Inside a gas-filled 10 kV switch, the middle phase needs a conductor from its cable bushing up to the switch's pivot. Depths run from the tank's face, heights from the floor; all is centred on one upright plane.

- Bushing palm: 30 wide, top at 705 up, 50 to 100 deep, M10 thread at 80.
- Pivot axis: 1250 up, level, front to back. A 25 mm square rotor turns through the conductor there.
- Two knives with hubs of radius 32 press on both sides, centred 240 deep, and need 7.5 mm between them.
- Insulating rails at 1060 and 1180 up hold one edge in grooves 8.5 wide, 20.5 from the centre plane at the bottom.

It carries 630 A, and 20 kA for 1 s, when neighbouring phases push with up to 4.5 kN/m. 240 a year.

Copper bar 40 x 8 suits the rails' grooves and gives 320 mm², or 232 beside the bolt hole: at most 2.7 A/mm² in service and 86 in the one-second fault.

The strap is cut flat by laser and bent once, with an inside radius of 12. Its foot lies on the bushing's palm with an 11 mm hole for the bolt; the upright leg stands 240 deep.

At the pivot it widens to a disc of 84, larger than the knives' hubs. The 37.5 hole clears the rotor's corners, which reach 17.7 from the axis, by 1 mm. Only this head is ground, from both sides, to 7.5, because the knives wipe there. Silver plating keeps the contact resistance low.

The longest free length, about 335 below the lower rail, sees about 100 N/mm² in a fault if its ends are clamped, and 150 if they are free to turn. The copper must therefore be half-hard, not annealed.

The model, in FreeCAD:

```python
"""Pivot strap L2."""

import FreeCAD as App
import Part
from FreeCAD import Vector
from math import sqrt

CLEAR = {10: 11}
GAS_D = 480
CONE_Z = 690
SWITCH_Z = 1250
PHASE_X, PHASE_Y = 0, GAS_D / 2
CONE_PALM_W, CONE_PALM_Y = 30, (50, 100)
CONTACT_T = 8
CONTACT_W = 40
PIVOT_R = 42
WIPED_T = 7.5
ROTOR_W = 25

Z = Vector(0, 0, 1)
hub_z = SWITCH_Z
foot = CONE_Z + CONE_PALM_W / 2
top = hub_z + 2 * PIVOT_R
width = 3 * PIVOT_R


def block(xs, ys, zs):
    """A box between the given faces."""
    return Part.makeBox(xs[1] - xs[0], ys[1] - ys[0], zs[1] - zs[0], Vector(xs[0], ys[0], zs[0]))


# The section of the bent bar, with an inside radius of 1.5 thicknesses
start = CONE_PALM_Y[0] + 8
inner, outer = PHASE_Y - CONTACT_T / 2, PHASE_Y + CONTACT_T / 2
r_in, r_out = 1.5 * CONTACT_T, 2.5 * CONTACT_T
bend_y, bend_z = inner - r_in, foot + r_out
x = -width / 2


def bend(r):
    """A quarter turn from the palm to the upright."""
    return Part.Arc(
        Vector(x, bend_y, bend_z - r),
        Vector(x, bend_y + r / sqrt(2), bend_z - r / sqrt(2)),
        Vector(x, bend_y + r, bend_z),
    ).toShape()


section = Part.Wire([
    Part.makeLine(Vector(x, start, foot), Vector(x, bend_y, foot)),
    bend(r_out),
    Part.makeLine(Vector(x, outer, bend_z), Vector(x, outer, top)),
    Part.makeLine(Vector(x, outer, top), Vector(x, inner, top)),
    Part.makeLine(Vector(x, inner, top), Vector(x, inner, bend_z)),
    bend(r_in),
    Part.makeLine(Vector(x, bend_y, foot + CONTACT_T), Vector(x, start, foot + CONTACT_T)),
    Part.makeLine(Vector(x, start, foot + CONTACT_T), Vector(x, start, foot)),
])
strap = Part.Face(section).extrude(Vector(width, 0, 0))

# The outline of an upright bar with a disc round the rotor, on which a knife's hub wipes
left, right = PHASE_X - CONTACT_W / 2, PHASE_X + CONTACT_W / 2
neck = hub_z - sqrt(PIVOT_R ** 2 - (CONTACT_W / 2) ** 2)
outline = Part.Wire([
    Part.makeLine(Vector(left, 0, foot), Vector(right, 0, foot)),
    Part.makeLine(Vector(right, 0, foot), Vector(right, 0, neck)),
    Part.Arc(Vector(right, 0, neck), Vector(PHASE_X, 0, hub_z + PIVOT_R), Vector(left, 0, neck)).toShape(),
    Part.makeLine(Vector(left, 0, neck), Vector(left, 0, foot)),
])
strap = strap.common(Part.Face(outline).extrude(Vector(0, GAS_D, 0)))

rotor_hole = Part.makeCylinder(ROTOR_W * 0.75, GAS_D, Vector(PHASE_X, 0, hub_z), Vector(0, 1, 0))
palm_hole = Part.makeCylinder(CLEAR[10] / 2, CONTACT_T, Vector(PHASE_X, CONE_PALM_Y[1] - 20, foot), Z)
strap = strap.cut(rotor_hole).cut(palm_hole)

# The contact, ground to size from both sides
xs, zs = (-width / 2, width / 2), (hub_z - PIVOT_R, top)
strap = strap.cut(block(xs, (PHASE_Y - CONTACT_T, PHASE_Y - WIPED_T / 2), zs))
strap = strap.cut(block(xs, (PHASE_Y + WIPED_T / 2, PHASE_Y + CONTACT_T), zs))

result = strap.removeSplitter()
Part.show(result)
```
